This driven bevel gear turns the input of the reducer that bends a robot's wrist. It has no bearings of its own: the reducer's hollow input carries it. Distances run along the bend axis from the point where the two gear axes cross.

1. Mate: straight bevel, 20 teeth, module 3.5, 12 mm face, at 90°; ratio 1:1, backlash about 0.2 mm.
2. Reducer input: front face at 62 mm, 25 mm bore to 135 mm, then an internal spline of 21 teeth, module 1, 25°, to the far face at 152 mm.
3. A shim of about 0.5 mm on the front face sets the mesh.
4. An M10 screw with a large washer at the far face must draw the gear home.
5. Peak torque 59 N m, both ways, in grease.

Plan for 1,500 a year.

With no bearings of its own, the gear must sit in the reducer like an arbor, so gear and shaft are one piece. It is turned from 16MnCr5. The bevel teeth are milled and the spline hobbed; after case-hardening the seat is ground and the flanks are lapped with the mate.

The 40 mm shoulder behind the teeth stops at 61.5 mm and bears on the shim. A 24.98 mm shank centres in the input's bore. The tooth load of 1,980 N acts 31 mm ahead of that bore and bends the shank at 40 MPa. A grinding wheel can't reach into a sharp corner between shank and shoulder, and the radius left there would hold the shim off the shoulder. So the shank has a relief groove at the shoulder, 2 mm wide and 0.3 mm deep, where the wheel runs out; the bending stress there is 43 MPa.

The spline needs a run-out neck of 18 mm. The M10 thread reaches into it, and that hollow section sees 57 MPa in shear at peak. The shaft ends 0.5 mm short of the far face, so the washer bears on the input and pulls the shoulder tight.

The part in CadQuery (millimetres):

```python
"""Bend wheel."""

import math
import cadquery as cq

CHAMFER = 0.5
EASE = 0.02  # play of the shank in the reducer input's bore, and part of the spline's play
RUN_OUT = 11  # the neck behind a spline, where the hob leaves it
RELIEF_W, RELIEF_DEPTH = 2, 0.3  # the groove at the shoulder, where the wheel that grinds the shank runs out
SHIM = 0.5  # nominal; each is picked at assembly for its mitre's contact pattern and backlash
PITCH = {10: 1.5}


def polar(r, angle):
    return r * math.cos(math.radians(angle)), r * math.sin(math.radians(angle))


class Spline:
    """A side-fitting involute spline."""
    module = 1
    pressure_angle = 25

    def __init__(self, teeth, start, end):
        self.teeth, self.start, self.end = teeth, start, end

    @property
    def thinning(self):
        return round(EASE + self.teeth / 1000, 2)


class Mitre:
    """A straight mitre gear with stub teeth, its apex at the origin and its back toward +z. After hardening each pair is lapped together,
    and stays a pair."""
    addendum = 0.85
    dedendum = 1.05
    pressure_angle = 20

    def __init__(self, module, teeth, width, back):
        self.module, self.teeth, self.width, self.back = module, teeth, width, back

    @property
    def thinning(self):
        return 0.03 * self.module


WRIST_GEAR_LENGTH = 90
BEND_FACE = 62
BIG_MITRE = Mitre(3.5, 20, 12, 46)
BEND_WHEEL_END = BEND_FACE + WRIST_GEAR_LENGTH
WHEEL_SPLINE = Spline(21, BEND_WHEEL_END - 17, BEND_WHEEL_END - 0.5)
HUB_D, SHANK_D = 40, 25 - EASE
SCREW_D, SCREW_DEPTH = 10, 20


def mitre_point(gear, rise, scale=1):
    """Radius and z of a point on the back cone, rise above the pitch circle, drawn toward the apex by scale."""
    r, step = gear.module * gear.teeth / 2, rise / math.sqrt(2)
    return (r + step) * scale, (r - step) * scale


def mitre_toe(gear):
    return 1 - gear.width * math.sqrt(2) / (gear.module * gear.teeth)


def mitre_blank(gear):
    tip, root = gear.addendum * gear.module, -gear.dedendum * gear.module
    heel = mitre_point(gear, root - 0.5)
    return [mitre_point(gear, tip, mitre_toe(gear)), mitre_point(gear, tip), heel, (heel[0], gear.back)]


def half_tooth(gear, teeth, r, thinning):
    """Half the angle that an involute tooth takes at radius r."""
    alpha = math.radians(gear.pressure_angle)
    roll = math.acos(min(gear.module * teeth / 2 * math.cos(alpha) / r, 1))
    return math.degrees((math.pi * gear.module / 2 - thinning) / (gear.module * teeth) + math.tan(alpha) - alpha - math.tan(roll) + roll)


def spline_gaps(gear, dedendum=1.25, addendum=1.05):
    """The gaps of a spline, between involute teeth all round; one tooth stands on +x."""
    m, z = gear.module, gear.teeth
    root, tip = m * (z / 2 - dedendum), m * (z / 2 + addendum)
    base = m * z / 2 * math.cos(math.radians(gear.pressure_angle))

    def flank(k, side):
        return [polar(r, k * 360 / z + side * half_tooth(gear, z, r, gear.thinning)) for r in (root, base, m * z / 2, tip)]

    gaps = cq.Workplane("XY", origin=(0, 0, gear.start)).circle(m * (z / 2 + 2)).moveTo(*flank(0, -1)[0])
    for k in range(z):
        rising, falling = flank(k, -1), flank(k, 1)
        gaps = (
            gaps.lineTo(*rising[1])
            .threePointArc(rising[2], rising[3])
            .lineTo(*falling[3])
            .threePointArc(falling[2], falling[1])
            .lineTo(*falling[0])
        )
        if k < z - 1:
            gaps = gaps.lineTo(*flank(k + 1, -1)[0])
    return gaps.close().extrude(gear.end - gear.start)


def mitre_flank(gear):
    """Three points (half width, rise) of a gap's flank on the back cone, from root to tip."""
    m, z = gear.module, gear.teeth * math.sqrt(2)
    pitch = m * z / 2
    points = [polar(r, 180 / z - half_tooth(gear, z, r, gear.thinning)) for r in (pitch - gear.dedendum * m, pitch, pitch + (gear.addendum + 0.15) * m)]
    return [(across, along - pitch) for along, across in points]


def mitre_gap(gear):
    """A gap, which runs toward the apex; it lies on +x."""
    sections = []
    for scale in (mitre_toe(gear) - 0.2, 1.05):
        r, z = mitre_point(gear, 0, scale)
        near, far = ([(rise * scale, side * half * scale) for half, rise in mitre_flank(gear)] for side in (1, -1))
        sections.append(
            cq.Workplane(cq.Plane(origin=(r, 0, z), xDir=(1, 0, -1), normal=(1, 0, 1)))
            .moveTo(*near[0])
            .threePointArc(near[1], near[2])
            .lineTo(*far[2])
            .threePointArc(far[1], far[0])
            .close()
            .val()
        )
    return cq.Workplane(obj=cq.Solid.makeLoft(sections, True))


# Corners (radius, z) of the turned piece, with the relief groove and the neck behind the spline
shoulder = BEND_FACE - SHIM
neck = WHEEL_SPLINE.start - RUN_OUT
hub_r, shank_r = HUB_D / 2, SHANK_D / 2
neck_r, spline_r = (WHEEL_SPLINE.teeth - 3) / 2, (WHEEL_SPLINE.teeth + 2) / 2
blank = mitre_blank(BIG_MITRE)
corners = [
    (0, blank[0][1]),
    *blank,
    (hub_r, BIG_MITRE.back),
    (hub_r, shoulder - CHAMFER),
    (hub_r - CHAMFER, shoulder),
    (shank_r - RELIEF_DEPTH, shoulder),
    (shank_r - RELIEF_DEPTH, shoulder + RELIEF_W),
    (shank_r, shoulder + RELIEF_W),
    (shank_r, neck - CHAMFER),
    (shank_r - CHAMFER, neck),
    (neck_r, neck),
    (neck_r, WHEEL_SPLINE.start),
    (spline_r, WHEEL_SPLINE.start),
    (spline_r, WHEEL_SPLINE.end - CHAMFER),
    (spline_r - CHAMFER, WHEEL_SPLINE.end),
    (0, WHEEL_SPLINE.end),
]
gear = cq.Workplane("XZ").polyline(corners).close().revolve(360, (0, 0, 0), (0, 1, 0))

# A blind tapped hole is drilled three pitches deeper
pitch = PITCH[SCREW_D]
gear = (
    gear.faces(">Z").workplane().hole(SCREW_D - pitch, SCREW_DEPTH + 3 * pitch)
    .faces(">Z").workplane().hole(SCREW_D, SCREW_DEPTH)
)

gear = gear.cut(spline_gaps(WHEEL_SPLINE))

gap = mitre_gap(BIG_MITRE)
for k in range(BIG_MITRE.teeth):
    gear = gear.cut(gap.rotate((0, 0, 0), (0, 0, 1), 360 * k / BIG_MITRE.teeth))

result = gear
```
